A small suction nozzle has to stand in front of a robot's tool plate. Please design what holds it.

Datum: the plate's front face and its axis. The plate is 57 mm across and has two M3 threads at x = -2, y = ±9. The nozzle's stem is on the axis. It has an M6 thread, 9 mm long, with a thin nut of 10 mm across flats, and its shoulder must sit 49 mm in front of the plate. The cup's tip is then 102 mm out. Leave the nut open to a spanner from the side.

The 8 mm cup pulls with 5 N at most, and may be pushed sideways with as much. Robot moves are quick, so keep it light. Indoors, some dust and splashes. 400 a year.

A foot, a back and a shelf for the stem are all that is needed, so it is one strip bent to a U. The open side gives the spanner its way to the nut.

I use 3 mm 5052 aluminium, 28 mm wide, laser cut and bent twice. This alloy bends to an inside radius of 3 mm without cracking. Across the outer faces the U measures 49 mm, which puts the stem's shoulder where it belongs. Of the stem's 9 mm of thread, 3 go through the sheet and the rest takes the nut.

A sideways push of 5 N at the tip gives 5 × 102 = 510 N mm at the foot. On a 28 × 3 section that is 12 MPa.

The shelf covers the two M3 screws in the foot, so it has 6 mm holes right above them. The 5.5 mm heads and the key go in through these, on both sides of the 6.6 mm hole for the stem.

The model, in OpenSCAD:

```openscad
// Nozzle bracket. Z runs along the plate's axis toward the cup; the plate's front face is at z = 6, not at 0.

$fn = 96;

CLEARANCE_3 = 3.4;
CLEARANCE_6 = 6.6;
NOZZLE_PLATE_TOP = 6;
BRACKET_SCREWS = [[-2, -9], [-2, 9]];
BRACKET_WIDE = 28;
BRACKET_THICK = 3;
BRACKET_BACK = -16;
BRACKET_TIP = 9;
BRACKET_END = 55;
BRACKET_ACCESS = 6;
eps = 0.01;

low = NOZZLE_PLATE_TOP + BRACKET_THICK / 2;
high = BRACKET_END - BRACKET_THICK / 2;

// The area within one side of the strip, with both bends of radius r about shared centres.
module bend_outline(r, tip) {
    bend = 2 * BRACKET_THICK;
    x = BRACKET_BACK + bend;
    bottom = NOZZLE_PLATE_TOP + bend;
    top = BRACKET_END - bend;
    hull() {
        for (z = [bottom, top])
            translate([x, z]) circle(r);
        translate([x, bottom - r]) square([tip - x, top - bottom + 2 * r]);
    }
}

// The strip's section in XZ, with inside radii of one thickness.
module bent_section() {
    difference() {
        bend_outline(2 * BRACKET_THICK, BRACKET_TIP);
        bend_outline(BRACKET_THICK, BRACKET_TIP + eps);
    }
}

module hole(d) {
    cylinder(d = d, h = 2 * BRACKET_THICK, center = true);
}

difference() {
    rotate([90, 0, 0])
        linear_extrude(BRACKET_WIDE, center = true)
            bent_section();
    for (p = BRACKET_SCREWS) {
        translate([p.x, p.y, low]) hole(CLEARANCE_3);
        translate([p.x, p.y, high]) hole(BRACKET_ACCESS);
    }
    translate([0, 0, high]) hole(CLEARANCE_6);
}
```
